- Eight guides in a plate stacker's deck each steer one upright push rod, which opens a plate-holding dog above it.
- Rod: hardened steel, 4 mm diameter. Under it is a head 8 mm across, whose top rests 7 mm below the deck's underside.
- A cam lifts the rod by 3 mm. It must not be possible to pull it up by more than about 3.3 mm when the dog is absent.
- Deck: aluminium, 8 mm thick, with a plain 6 mm hole for each guide.
- Above the deck, a rail's face stands 4 mm from the rod's axis, and a moving carrier passes 14 mm above the deck's top.
- Spilled samples and 70% ethanol run over the deck and should stay out of the sliding fit. No oil may be used near the plates.
- 3,200 a year.

The rod has to slide dry, get wet now and then, and stop after 3.3 mm. Acetal runs on hardened steel without oil and stands ethanol. The part is round throughout, so it is turned from bar, drilled and parted off.

- The shank is 6.06 mm for the 6 mm hole, so it presses in and needs no screw. A 0.4 mm chamfer starts it.
- Pressing closes the bore by about 0.06 mm. Drilled at 4.1 mm, it keeps about 0.04 mm of play on the rod.
- The collar stands 8 mm above the deck, so a shallow spill flows round it and not into the bore. The carrier still clears it by 6 mm. At 7.6 mm diameter it misses the rail by 0.2 mm.
- The shank is 11.7 mm long and ends 3.7 mm below the deck. The rod's head meets it after 7 - 3.7 = 3.3 mm, just beyond the cam's lift.
- Collar and shank together guide the rod over 19.7 mm.

CAD program (build123d, mm):

```python
"""Rod guide."""

from build123d import *

SIDE_H = 46
PUSH_L = 63
PUSH_HEAD = 3
PUSH_TRAVEL = 3.3
CAM_FLAT = 1
CAM_Z = SIDE_H - 1 - PUSH_L - CAM_FLAT  # at rest the rods end 1 under the magazine
GUIDE_D = 7.6
GUIDE_H = 8
GUIDE_SEAT = 6.06
GUIDE_BORE = 4.1
GUIDE_Z = CAM_Z + CAM_FLAT + PUSH_HEAD + PUSH_TRAVEL


def disc(d, z0, z1, mode=Mode.ADD):
    with Locations((0, 0, (z0 + z1) / 2)):
        Cylinder(d / 2, abs(z1 - z0), mode=mode)


with BuildPart() as guide:
    disc(GUIDE_D, 0, GUIDE_H)
    disc(GUIDE_SEAT, GUIDE_Z, 0)
    chamfer(guide.edges().sort_by(Axis.Z)[0], 0.4)
    Hole(GUIDE_BORE / 2)

result = guide.part
```
